A cylinder pushes this part upward to close two crossed shear blades by their tails. Positions are from the blades' pivot, on the cylinder's axis.
- Each tail ends in a nose of 2 mm radius. Its centre moves from 12.6 mm out and 17.8 mm below the pivot to 7.2 mm out and 20.6 mm below, during a 10 mm stroke. Both blades together are 4 mm thick.
- The part stands on a rod end 40.7 mm below the pivot when home, against an ear 2.5 mm behind the axis. An M3 screw enters the ear 3.5 mm higher.
- A fixed post 18.5 mm below the pivot guides it: neck 3.44 mm in diameter, between 8 mm flanges 6.8 mm apart. Allow 1.2 mm beyond the stroke.
- Load: 124 N of push; 190 N sideways on one nose if it jams.
- Greased, with lint about. 1,200 a year.

Relative to this part, each nose travels 12.8 mm down and 5.4 mm in. That fixes straight ramps at 23° from the axis, steep enough to slip back out of a greased jam.

The profile is flat, so I laser cut it from 5 mm wear plate that is already hard. It covers the 4 mm of blades. Only the ramps, the slot, the underside and the foot's round ends are milled; nickel plating follows.

The horns taper from the root to 0.8 mm at the tip. A jam bends a guide finger most: 190 × 11.2/5.2 mm³ = 410 MPa, far below this steel's yield.

Between the horns stand two fingers with a 3.5 mm slot. It holds the neck with 0.06 mm of play, which stops the part from turning and takes the side load. The slot ends 1.2 mm beyond the stroke. A 3.4 mm hole in the foot gives the M3 screw room for alignment.

The model, in CadQuery:

```python
"""Fork. Its underside is on z = 0, with the pivot 40.7 mm above it when home; the rod end's ear is behind, toward +y."""

from math import cos, radians, sin, tan
import cadquery as cq

BLOCK_H = 15.5
TONGUE_H = 8  # height of the fixed tongue below this part
MOUTH = 0.3  # chamfer at the slot's open end
PIVOT_AT = 49
OPEN = 18  # each edge from the cylinder's axis
NOSE, NOSE_R = (6.5, -20.8), 2  # the tail's end, which rides on the fork
STROKE = 10
FORK_T, FOOT_L, FOOT_H, FOOT_CHAMFER, FOOT_CHAMFER_ARC = 5, 39, 5, 0.4, 120
FORK_LIFT = 0.3  # above the tongue when the piston is home
RAMP = 23  # from the cylinder's axis; ramps and slot are greased
HORN_H, HORN_TIP = 24.5, 0.8
HORN_ROOT, HORN_R = 12, 2
FINGERS_W, FINGERS_H, SLOT_W = 8.5, 23.5, 3.5  # two fingers between the horns run on the guide post
OVERRUN = 1.2  # room in the slot beyond the stroke
FORK_SCREW_AT = 3.5
FORK_SCREW_HOLE = 3.4
POST_AT = 30.5
BLOCK_Z = 25
SHOULDER_Z = BLOCK_Z + BLOCK_H
PIVOT_Z = SHOULDER_Z + PIVOT_AT
FORK_Z = SHOULDER_Z + TONGUE_H + FORK_LIFT
POST_Z = SHOULDER_Z + POST_AT
SLOT_END = POST_Z - FORK_Z - STROKE - OVERRUN


def turned(point, angle):
    """A point of the plane, turned about the origin."""
    x, y = point
    a = radians(angle)
    return x * cos(a) - y * sin(a), x * sin(a) + y * cos(a)


NOSE_X, NOSE_Y = turned(NOSE, OPEN)
RAMP_REACH = NOSE_X * cos(radians(RAMP)) - NOSE_Y * sin(radians(RAMP))


def ramp_x(height):
    """Half the width of the fork's mouth at a height above its underside."""
    return (RAMP_REACH + NOSE_R + (FORK_Z + height - PIVOT_Z) * sin(radians(RAMP))) / cos(radians(RAMP))


finger, ramp_top, root = (FINGERS_W / 2, FINGERS_H), (ramp_x(HORN_H), HORN_H), (HORN_ROOT, FOOT_H)
vee = (FINGERS_W / 2, (FINGERS_W / 2 - ramp_x(0)) / tan(radians(RAMP)))

room = (
    cq.Workplane("XZ")
    .polyline([vee, ramp_top, finger])
    .close()
    .extrude(FORK_T, both=True)
    .edges(cq.selectors.NearestToPointSelector((vee[0], 0, vee[1])))
    .fillet(NOSE_R)
)
slot = (
    cq.Workplane("XZ")
    .center(0, FINGERS_H)
    .slot2D(2 * (FINGERS_H - SLOT_END) + SLOT_W, SLOT_W, 90)
    .extrude(FORK_T, both=True)
)
screw_hole = cq.Workplane("XZ").center(0, FORK_SCREW_AT).circle(FORK_SCREW_HOLE / 2).extrude(FORK_T, both=True)

# The foot, both horns with their ramps, and the fingers with the guide slot between them
fork = (
    cq.Workplane("XZ")
    .polyline([
        (0, 0), (FOOT_L / 2, 0), (FOOT_L / 2, FOOT_H), root,
        (ramp_x(HORN_H) + HORN_TIP, HORN_H), ramp_top, finger, (0, FINGERS_H),
    ])
    .close()
    .extrude(FORK_T / 2, both=True)
    .edges(cq.selectors.NearestToPointSelector((root[0], 0, root[1])))
    .fillet(HORN_R)
    .cut(room)
    .mirror("YZ", union=True)
    .cut(slot)
    .edges(cq.selectors.BoxSelector((-SLOT_W / 2 - 0.1, -1, FINGERS_H - 0.1), (SLOT_W / 2 + 0.1, 1, FINGERS_H + 0.1)))
    .chamfer(MOUTH)
    .cut(screw_hole)
    .intersect(cq.Workplane("XY").slot2D(FOOT_L, FORK_T).extrude(HORN_H))
)

end_x = (FOOT_L - FORK_T) / 2
foot_chamfer = (
    cq.Workplane("XZ", origin=(end_x, 0, FOOT_H))
    .moveTo(FORK_T / 2, 0)
    .polygon(4, 2 * FOOT_CHAMFER)
    .revolve(FOOT_CHAMFER_ARC, (0, 0, 0), (0, 1, 0))
    .rotate((end_x, 0, 0), (end_x, 0, 1), -FOOT_CHAMFER_ARC / 2)
)

result = fork.cut(foot_chamfer).cut(foot_chamfer.mirror("YZ"))
```
